Under each deck beam of a yard tractor, this upright web joins two flat flanges, 100 mm wide and 8 thick, into a channel that stiffens the beam between two bulkheads. From the middle of its length and height, the bulkheads' faces stand at ±1,390 mm and the flanges' inner faces at ±142; an 80 mm square tube butts on the inner side at ±1,350, 40 up, and pushes lengthwise with 11 kN in an emergency stop, while two 22 mm charging leads, 60 apart one above the other, and a 6 mm lead 32 beside them cross at mid-height, 1,250 from the middle. A 9 t load on bumps gives up to 60 kN of vertical shear, the place is wet with road spray, and 80 are needed a year, one piece serving both sides when turned round.

The web only has to hold two flanges apart and carry shear, so it is a flat plate: S355, laser-cut, 2,780 × 284 × 8 mm, welded along all four edges.

The leads need 60 + 22 = 82 mm of height, so they get a round hole of 90. Its edge ends at 1,295, 15 short of the square tube, which leaves room for the tube's weld. The same hole is cut at both ends, so that the plate can be turned round for the other side. Four more holes of 90 lie at ±260 and ±520.

A bare cut edge would lie only (90 − 82) / 2 = 4 mm from the charging leads. On bumps it could chafe through their insulation and put the frame under voltage. So the hole that they cross is lined with a U-shaped strip of EPDM rubber, 3 mm thick, glued on after welding and painting and before the leads go in: 90 − 2 × 3 = 84 mm stay free for the 82. The strip's lips reach 8 mm over the plate's faces, which leaves 15 − 8 = 7 mm for the tube's weld.

At a hole, 284 − 90 = 194 mm of web remains. The shear there averages 60,000 / (194 × 8) = 39 MPa, far below what S355 bears. The tube's 11 kN adds about 5 MPa over the full section. Strength would allow a thinner plate; 8 mm matches the flanges, which suits the fillet welds.

The part in CadQuery (millimetres):

```python
"""Rail."""

import cadquery as cq

BAY_Y = 1400
INLET_Y = -1250
BEAM = (100, 200)
BEAM_X = 400
BEAM_Z = 840
BEAM_OUT = BEAM_X + BEAM[0] / 2
PLATE_T = 10
BAY = BAY_Y - PLATE_T  # half length between the bulkheads
RAIL_H = 300
RAIL_T = 8
RAIL_HOLE_Y = (260, 520, -INLET_Y)  # the hole that the charging leads cross is lined with a rubber edge strip, 3 thick
SIDES = (1, -1)


def make_rail():
    """The web of a welded channel under each deck beam. The origin lies on the floor, midway between the axles, with x outward and z up:
    the plate's middle is at y = 0 and z = 690, and its inner face at x = 442"""
    web, middle = BEAM_OUT - RAIL_T, BEAM_Z - RAIL_H / 2
    return (
        cq.Workplane("YZ", origin=(web, 0, middle))
        .rect(2 * BAY, RAIL_H - 2 * RAIL_T)
        .pushPoints([(s * y, 0) for y in RAIL_HOLE_Y for s in SIDES])
        .circle(90 / 2)
        .extrude(RAIL_T)
    )


result = make_rail()
```
